A mower rolls on a fore-and-aft shaft under a tractor's lifting cross, and this piece, fixed to the mower, must end the roll at 10° to either side. The mower's mounting plate is 110 mm wide, with its top 62 mm below the shaft's axis; the cross offers a flat underside 22 mm above that axis, which reaches 105 mm to each side and is 28 mm long there, and a collar of 36 mm radius surrounds the shaft in the same place. If one deck hangs free while the other is held, the stop takes about 7 kN at 94 mm from the axis. It works outdoors, and 25 are made a year.

Both directions can be stopped by one symmetrical plate with an ear on each side, standing across the mounting plate and welded to it. I make it 20 mm thick S355, cut by laser in one pass.

The top of each ear is tilted by 10°, so at full roll it lies flat under the cross instead of striking with a corner. The pad runs from 84 to 104 mm from the middle: 7,000 N on 20 × 20 mm is 18 MPa.

Where an ear leaves the 110 mm wide base it is about 36.5 mm deep, measured square to its slope, and bends with 7,000 × 42.4 / 4,440 mm³ = 67 MPa. The thrust along the ear adds 7 MPa; S355 of this thickness yields at 345 MPa.

Between the ears the plate dips to 21 mm above its base, which leaves 5 mm under the collar. Rounded corners lead from the dip into the ears.

CAD program (CadQuery, mm):

```python
"""Roll stop. x runs across the mower from the shaft's axis, y up from the ground, z along the shaft; the mounting plate's top lies at y = 450, the shaft's axis at y = 512."""

import math
import cadquery as cq


def sin(degrees):
    return math.sin(math.radians(degrees))


def cos(degrees):
    return math.cos(math.radians(degrees))


HOUSING_D = 44
CROSS_TUBE_D = 34
CROSS = (-1137, 555)
GUSSET_T = 4
ROLL = 10
ROLL_PAD = (84, 104)
ROLL_STOP_T = 20
ROLL_Z = CROSS[1] - CROSS_TUBE_D / 2 - GUSSET_T - HOUSING_D / 2
SPINE_TOP = 438
TOP_PLATE_T = 12
BRACKET_HALF = 55
BRACKET_Z = SPINE_TOP + TOP_PLATE_T

r = HOUSING_D / 2
inner, outer = [(x * cos(ROLL) + r * sin(ROLL), ROLL_Z + r * cos(ROLL) - x * sin(ROLL)) for x in ROLL_PAD]
right = [(BRACKET_HALF, BRACKET_Z), (outer[0] + 8, outer[1] - 16), outer, inner, (22, BRACKET_Z + 21)]
left = [(-x, y) for x, y in right[::-1]]

stop = (
    cq.Workplane("XY")
    .polyline(right + left)
    .close()
    .extrude(ROLL_STOP_T / 2, both=True)
)
# the outer tips
stop = stop.edges("|Z").edges("<X or >X").fillet(8)
# the corners of the saddle between the arms
stop = stop.edges("|Z").filter(lambda e: abs(e.Center().x) < BRACKET_HALF / 2).fillet(30)

result = stop
```
